In a toy-size gearmotor the motor lies at right angles to the gear shafts. This gear turns the drive through the corner and passes it on. Heights are from the motor's axis, along a fixed 2 mm steel pin that crosses it.

- Input: nylon pinion, 9 teeth, module 0.5, tip radius 2.88 mm, root radius 1.68 mm, lying 3 to 8 mm from the pin's axis. Reduction 24:9.
- Output: nylon wheel, 36 teeth, module 0.5, profile shift −0.3, on a parallel axis 12 mm away, from −6.3 to −4.7 mm. Reduction 3:1.
- That wheel's collar, 4.8 mm in radius, stands above it.
- The pin's boss ends at −6.6 mm; another gear on the pin starts at +0.1 mm.
- Motor stall 2.5 mN·m; this gear turns at 3,600 rpm in light grease.
- Yearly need: 2,000.

Two sets of teeth on one pin call for one moulding. I choose acetal because both mates are nylon, and unlike plastics wear each other less.

The 24 crown teeth stand on a 1.2 mm disc, between 5.8 and 6.8 mm radius. They rise from −3.1 to −1.8 mm, which leaves 0.2 mm over the pinion's tips and 0.1 mm at its root. At stall one tooth takes 2.5/2.25 = 1.1 N. On a root 1.1 mm thick and 1 mm wide that bends to about 7 MPa.

Below the disc is a 12-tooth pinion, 2.2 mm long, so the whole 1.6 mm face of the next wheel is in mesh. It is shifted +0.3 to match its mate. The disc's 6.85 mm radius passes the neighbour's collar by over 0.3 mm.

The bore is 2.2 mm with a lead-in. A 4.2 mm hub rises to −0.1 mm and spaces the gear above.

The part in FreeCAD (millimetres):

```python
"""Crown gear."""

import FreeCAD as App
import Part
from FreeCAD import Vector
from math import acos, cos, pi, radians, sin, tan

LEAD_IN = 0.3
RUN = 0.2
PIN_D = 2
PIN_BOSS_Z = -6.6
GEAR_HUB_D = 4.2
MODULE, PRESSURE_ANGLE, BACKLASH = 0.5, 20, 0.05
CROWN_TEETH = 24
PINION = (12, 0.3, 1.05, 1.5)
CROWN_R, CROWN_FACE, CROWN_BACK, CROWN_ROOT, CROWN_TIP = 6.8, 1, -4.3, -3.1, -1.8
CROWN_DISC_R = 6.85


def polar(r, angle):
    return Vector(r * cos(angle), r * sin(angle), 0)


def mouths(piece, d, z):
    """The edges at height z of the round holes of that diameter."""
    return [e for e in piece.Edges if isinstance(e.Curve, Part.Circle)
            and abs(2 * e.Curve.Radius - d) < 0.005 and abs(e.Curve.Center.z - z) < 0.005]


def teeth(gear, gap_first=False):
    """Involute outline with a tooth on +x, or a gap."""
    count, shift, addendum, dedendum = gear
    pitch_r, angle = MODULE * count / 2, radians(PRESSURE_ANGLE)
    base, root, tip = pitch_r * cos(angle), pitch_r + MODULE * (shift - dedendum), pitch_r + MODULE * (shift + addendum)
    thickness = MODULE * (pi / 2 + 2 * shift * tan(angle)) - BACKLASH

    def half(r):
        roll = acos(min(base / r, 1))
        return thickness / (2 * pitch_r) + tan(angle) - angle - tan(roll) + roll

    radii = (root, (root + tip) / 2, tip)
    edges = []
    for k in range(count):
        at = 2 * pi * (k + gap_first / 2) / count
        rise = [polar(r, at - half(r)) for r in radii]
        fall = [polar(r, at + half(r)) for r in reversed(radii)]
        edges += [
            Part.Arc(*rise).toShape(),
            Part.LineSegment(rise[-1], fall[0]).toShape(),
            Part.Arc(*fall).toShape(),
            Part.LineSegment(fall[-1], polar(root, at + 2 * pi / count - half(root))).toShape(),
        ]
    return Part.Face(Part.Wire(edges))


foot = PIN_BOSS_Z + RUN / 2
outline = teeth(PINION, gap_first=True)
outline.translate(Vector(0, 0, foot))
pinion = outline.extrude(Vector(0, 0, CROWN_BACK - foot))

disc = Part.makeCylinder(CROWN_DISC_R, CROWN_ROOT - CROWN_BACK, Vector(0, 0, CROWN_BACK))
hub = Part.makeCylinder(GEAR_HUB_D / 2, -RUN / 2 - CROWN_BACK, Vector(0, 0, CROWN_BACK))

x = CROWN_R - CROWN_FACE
profile = Part.makePolygon([
    Vector(x, -0.55, CROWN_ROOT),
    Vector(x, 0.55, CROWN_ROOT),
    Vector(x, 0.08, CROWN_TIP),
    Vector(x, -0.08, CROWN_TIP),
    Vector(x, -0.55, CROWN_ROOT),
])
tooth = Part.Face(profile).extrude(Vector(CROWN_FACE, 0, 0))
crown = [tooth.rotated(Vector(0, 0, 0), Vector(0, 0, 1), (k + 0.5) * 360 / CROWN_TEETH) for k in range(CROWN_TEETH)]

gear = disc.multiFuse([pinion, hub] + crown).removeSplitter()
gear = gear.cut(Part.makeCylinder((PIN_D + RUN) / 2, 2 - foot, Vector(0, 0, foot - 1)))
gear = gear.makeChamfer(LEAD_IN, mouths(gear, PIN_D + RUN, foot))

result = gear
Part.show(result)
```
